A stepper motor sits on a plate behind a cabinet's front panel and drives a roller through a toothed belt. Three posts hold the plate off the panel.

- The gap between the panel's rear face and the plate is 30 mm, and the plate must stand parallel to the panel so that the belt tracks.
- From the roller's axis the posts lie at 18 right and 43 up, 63 right and 2 down, and 18 right and 47 down, in mm.
- On the panel's side an M5 screw reaches 7.5 mm past its rear face. On the plate's side an M5 screw reaches 7 mm past the plate, through a slot 5.5 mm wide.
- These slots let the plate shift to tension the belt, so the rear screws are undone in service.
- The belt passes 9 mm from the axis of one post.
- At the rated torque the belt pulls with 68 N; the motor weighs 0.7 kg.
- 450 posts a year.

Three equal lengths set the plate parallel, so the post is a plain round spacer, faced to 30 mm at both ends on a lathe.

Its diameter is 10 mm. After the 0.4 mm chamfer, the end face still bears on 1.85 mm at each side of the 5.5 mm slot, and the nearest post keeps 4 mm from the belt. Strength doesn't decide it: if one post took the whole pull as a cantilever, the stress beside its threaded hole would be 68 N x 30 mm / 92 mm³ = 22 MPa.

Each end has an M5 thread 10 mm deep, more than either screw needs. The two drilled holes stop about 3.5 mm apart, so a screw at one end can't run into the other. With both ends alike, the post can't be fitted the wrong way round.

303 turns well, and its threads stand up to the rear screws being undone whenever the belt is tensioned.

The model, in OpenSCAD:

```openscad
// Motor post.

$fn = 96;

PITCH = 0.8;       // M5
TAP_DRILL = 4.2;   // M5
MOTOR_POST_L = 30;
eps = 0.01;

// Blind threads; the core hole runs on 2.5 pitches and ends in the drill's point.
module tap(m, depth) {
    core = TAP_DRILL;
    deep = depth + 2.5 * PITCH;
    rotate_extrude()
        polygon([
            [0, -eps],
            [m / 2, -eps],
            [m / 2, depth],
            [core / 2, depth],
            [core / 2, deep],
            [0, deep + 0.3 * core]
        ]);
}

// A turned body about z; its two ends are chamfered by edge.
module turn(d, length, edge = 0.4) {
    rotate_extrude()
        polygon([
            [0, 0],
            [d / 2 - edge, 0],
            [d / 2, edge],
            [d / 2, length - edge],
            [d / 2 - edge, length],
            [0, length]
        ]);
}

module motor_post() {
    difference() {
        turn(10, MOTOR_POST_L);
        tap(5, 10);
        translate([0, 0, MOTOR_POST_L])
            mirror([0, 0, 1])
                tap(5, 10);
    }
}

motor_post();
```
